A stack of disc springs clamps the inner ring of a ceramic ball bearing with 385 N, under seawater. Please design what goes between them.

Everything sits on a still 9 mm stem. From the bearing's face as datum: the inner ring is 9 mm in the bore with 0.3 mm chamfers, and 14.4 mm outside. Just beyond it the outer ring begins, which turns at 2,600 r/min. A circlip turns with that ring, stands up to 1.3 mm off the datum, and its lugs reach in to 18.4 mm diameter. The springs are 9.2 × 18 mm, still, and press with the edge of their bore. The stem's shoulder behind them will be placed to suit your thickness. We need 350 a year.

The spring presses on a line 9.2 mm across, which would fall on the ceramic ring's chamfer and could chip it. A flat ring spreads the 385 N: with a 9.1 mm bore and 14 mm outside it touches about 69 mm² of ceramic, or 5.6 MPa.

The 14 mm outside stays within the inner ring, so nothing rubs on the turning one. The bore's edges stay sharp, since a chamfer there would take the land from under the spring. The outer edges get 0.3 mm.

Thickness keeps the springs off the circlip. Without the ring, their rims would run 0.2 mm inside its lugs. At 2.5 mm they stand clear beyond it.

It is turned from 316 bar, to stand the seawater.

CAD program (build123d, mm):

```python
"""Spring seat. Spreads the disc springs' force over the ceramic ring, and keeps them clear of the circlip."""

from build123d import *

EDGE = 0.3
SPRING_SEAT = (9.1, 14, 2.5)
UP = (Align.CENTER, Align.CENTER, Align.MIN)


def rims(part, *places):
    """The round edges about Z at (diameter, z)."""
    circles = part.edges().filter_by(GeomType.CIRCLE)
    return [e for e in circles for d, z in places if abs(2 * e.radius - d) < 1e-3 and (e.arc_center - Vector(0, 0, z)).length < 1e-3]


def ring(bore, outside, length, edge=0):
    with BuildPart() as part:
        Cylinder(outside / 2, length, align=UP)
        Hole(bore / 2)
        if edge:
            chamfer(rims(part, (outside, 0), (outside, length)), edge)
    return part.part


result = ring(*SPRING_SEAT, EDGE)
```
